At the foot of a hand-held light sculpture lies a circuit that people should see but not pull at. This part encloses it and must open by hand for rewiring. Datum: middle of the circuit, at table level; X right, Y rear.

- The circuit sits in a trough, 57.0 mm across its outer sides, whose floor has a waist 80.6 mm long. The part may pass under the floor, and the 230 g sculpture then stands on it.
- Wires and a light strip rise to Z 34 over the middle 40 mm of the width. In front of Y -19 the strip curves further up, and a switch's terminals reach back to Y -33 between Z 38 and 48.
- Under the circuit lies a cover whose edges stand out to X ±30.1, from Z 6.0 to 6.8: Y -20.8 to 20.8 on the right, Y -4.8 to 20.8 on the left.
- On the left, a wall 18.5 mm long, centred at Y -14.2, rises to Z 27. A USB-C lead plugs in through it. Two wires leave the circuit on this side near Z 30, between Y -20 and 0.
- The boards should be visible from left and right, and a small battery plug must be reachable.
- Dry rooms; translucent.
- One a year.

The waist in the floor suggests a belt: 80 mm long, it drops into the 80.6 mm waist and can't slide off either way. I cut it from 0.5 mm frosted PET and roll it over warm forms, so a flat bottom turns up at both sides and arches over the circuit.

The inside is 57.2 mm wide, 0.1 mm clear of the trough on each side. The two sides of the arch meet near Z 47, above the strip and wires, where the belt is 48 mm long along Y. That keeps it 9 mm behind the switch's terminals.

It closes at the top with its own round tab, 30 mm wide on a 20 mm neck. The tab is bowed through a 27 mm slit and opens again by hand.

Each side has a window 42 mm long for looking in and for reaching the plug. The cover's edges stand out through both windows, 0.7 mm above the sills and with 0.2 mm to spare at the rear, and the two wires leave through the left one. The lower part of the left one reaches 3.3 mm further to the front, so it clears the socket's wall and a charging lead goes straight in.

The model, in CadQuery:

```python
"""Sleeve. Z 0 is the middle of the bottom sheet, 0.25 mm above the table."""

import math
import cadquery as cq

SHEET = 0.5  # thickness of the frosted sheet
HALF = SHEET / 2
SLIT = 0.8
LOCK_SLIT = 1.4  # where the sleeve's tab crosses its flap at a slant
COLUMN_T = 0.8  # thickness of the trough's sheet
COLUMN_HALF = COLUMN_T / 2
FLAP_END = 7
BREAD_W = 55
BREAD_Y = -9
TROUGH_PLAY = 0.2
TROUGH_SIDE = BREAD_W / 2 + TROUGH_PLAY + COLUMN_HALF
HOLD_RIM = 3.5
SLEEVE_R, SLEEVE_PLAY = 2, 0.1
SLEEVE_SIDE = TROUGH_SIDE + COLUMN_HALF + SLEEVE_PLAY + HALF
SLEEVE_ROWS = [(SLEEVE_SIDE - SLEEVE_R, 90, SLEEVE_R), (14, 65, 28)]
SLEEVE_L, SLEEVE_TOP_L, WINDOW_L, WINDOW_SILL, WINDOW_END = 80, 48, 42, 33, 70
WINDOW_STEP = 58  # so far up, the left window is longer, round the wall of the charging socket
SLEEVE_TAB, SLEEVE_TAB_NECK, SLEEVE_TAB_SLIT = 30, 20, 27
GRID = 2.54
ROWS = 30
SENSOR_L = 30
SIDE_TONGUE = (3, 11.5)
SENSOR_ROW = 6
SENSOR_HEADER_Y = -0.65


def end_of(rows):
    return sum(run + math.radians(abs(angle)) * radius for run, angle, radius in rows)


def row_y(row):
    return (row - (ROWS + 1) / 2) * GRID


SENSOR_Y = BREAD_Y + row_y(SENSOR_ROW) - SENSOR_HEADER_Y
SIDE_HOLD = SENSOR_Y + (SENSOR_L - SIDE_TONGUE[1]) / 2  # middle of the circuit board's side tongue, and of the socket's wall
SOCKET_WALL_L = SIDE_TONGUE[1] + 2 * HOLD_RIM

# The wide upper bend, seen from the side
WALL_RUN, BOW_ANGLE, BOW_R = SLEEVE_ROWS[1]
BOW = math.radians(BOW_ANGLE)
BOW_X, BOW_Z = SLEEVE_SIDE - BOW_R, SLEEVE_R + WALL_RUN

# The flaps run straight from the upper bend and cross at x 0
FLAP_RUN = (BOW_X + BOW_R * math.cos(BOW)) / math.sin(BOW)
LOCK_Z = BOW_Z + BOW_R * math.sin(BOW) + FLAP_RUN * math.cos(BOW)
SLEEVE_LOCK = end_of(SLEEVE_ROWS) + FLAP_RUN
TAB_FOOT, TAB_CENTRE = -3, 2  # from the crossing

# Lengths along the sheet, where its edges draw in toward the flaps
shoulder = end_of(SLEEVE_ROWS[:1]) + WALL_RUN
slope = (SLEEVE_L - SLEEVE_TOP_L) / 2 / (SLEEVE_LOCK + TAB_FOOT - shoulder)


def edge_y(angle):
    """Half the length of the sleeve at an angle of the upper bend."""
    return SLEEVE_L / 2 - slope * BOW_R * angle


def block(lift):
    """The space under the upper bends, out to a surface of the sheet."""
    return (
        cq.Workplane("XY")
        .box(2 * (SLEEVE_SIDE + lift), SLEEVE_L, BOW_Z + lift, centered=(True, True, False))
        .edges("|Y and <Z")
        .fillet(SLEEVE_R + lift)
        .translate((0, 0, -lift))
    )


def slant(radius, steps=12):
    """The slanting edge of the upper bend, a step longer at both ends."""
    angles = [BOW * k / steps for k in range(-1, steps + 2)]
    return cq.Edge.makeSpline(
        [cq.Vector(BOW_X + radius * math.cos(a), edge_y(a), BOW_Z + radius * math.sin(a)) for a in angles]
    )


def flap_plane(side):
    """The middle of a flap, with x up the flap from the crossing."""
    s, c = math.sin(BOW), math.cos(BOW)
    return cq.Workplane(cq.Plane((0, 0, LOCK_Z), (-side * s, 0, c), (-c, 0, -side * s)))


def window(end, length):
    """A cutter for the right wall, from the sill to so far up the sheet."""
    sill = SLEEVE_R + WINDOW_SILL - end_of(SLEEVE_ROWS[:1])
    angle = (end - shoulder) / BOW_R
    reach = 40
    return (
        cq.Workplane("XZ")
        .polyline([
            (BOW_X, sill),
            (BOW_X + reach, sill),
            (BOW_X + reach, BOW_Z + reach * math.tan(angle)),
            (BOW_X, BOW_Z),
        ])
        .close()
        .extrude(length / 2, both=True)
    )


# Bottom and walls
walls = block(HALF).cut(block(-HALF))

# Upper bend, with its ends cut along the slanting edges
trim = cq.Workplane(
    obj=cq.Solid.extrudeLinear(
        cq.Face.makeRuledSurface(slant(BOW_R - 1), slant(BOW_R + 1)), cq.Vector(0, 20, 0)
    )
)
bow = (
    cq.Workplane("XY", origin=(BOW_X, 0, BOW_Z))
    .moveTo(BOW_R, 0)
    .rect(SHEET, SLEEVE_L + 2)
    .revolve(BOW_ANGLE, (0, 0), (0, -1))
    .cut(trim)
    .cut(trim.mirror("XZ"))
)

# Right flap with the tab
tab = (
    flap_plane(1)
    .moveTo(-FLAP_RUN, -edge_y(BOW))
    .lineTo(TAB_FOOT, -SLEEVE_TOP_L / 2)
    .lineTo(TAB_FOOT, -SLEEVE_TAB / 2)
    .lineTo(TAB_CENTRE, -SLEEVE_TAB / 2)
    .threePointArc((TAB_CENTRE + SLEEVE_TAB / 2, 0), (TAB_CENTRE, SLEEVE_TAB / 2))
    .lineTo(TAB_FOOT, SLEEVE_TAB / 2)
    .lineTo(TAB_FOOT, SLEEVE_TOP_L / 2)
    .lineTo(-FLAP_RUN, edge_y(BOW))
    .close()
    .extrude(HALF, both=True)
)
notches = (
    flap_plane(1)
    .pushPoints([(0, SLEEVE_TAB / 2), (0, -SLEEVE_TAB / 2)])
    .rect(LOCK_SLIT, SLEEVE_TAB - SLEEVE_TAB_NECK)
    .extrude(SHEET, both=True)
)
tab = tab.cut(notches)

# Left flap with the slit for the tab
flap = (
    flap_plane(-1)
    .polyline([
        (-FLAP_RUN, -edge_y(BOW)),
        (TAB_FOOT, -SLEEVE_TOP_L / 2),
        (FLAP_END, -SLEEVE_TOP_L / 2),
        (FLAP_END, SLEEVE_TOP_L / 2),
        (TAB_FOOT, SLEEVE_TOP_L / 2),
        (-FLAP_RUN, edge_y(BOW)),
    ])
    .close()
    .extrude(HALF, both=True)
    .cut(flap_plane(-1).rect(LOCK_SLIT, SLEEVE_TAB_SLIT).extrude(SHEET, both=True))
)

sleeve = (
    walls
    .union(bow, tol=1e-4)
    .union(bow.mirror("YZ"), tol=1e-4)
    .union(tab, tol=1e-4)
    .union(flap, tol=1e-4)
)

# Windows
side_window = window(WINDOW_END, WINDOW_L)
socket_window = window(WINDOW_STEP, SOCKET_WALL_L + 2 * SLIT).translate((0, SIDE_HOLD - BREAD_Y, 0))
sleeve = (
    sleeve
    .cut(side_window)
    .cut(side_window.mirror("YZ"))
    .cut(socket_window.mirror("YZ"))
)

result = sleeve
```
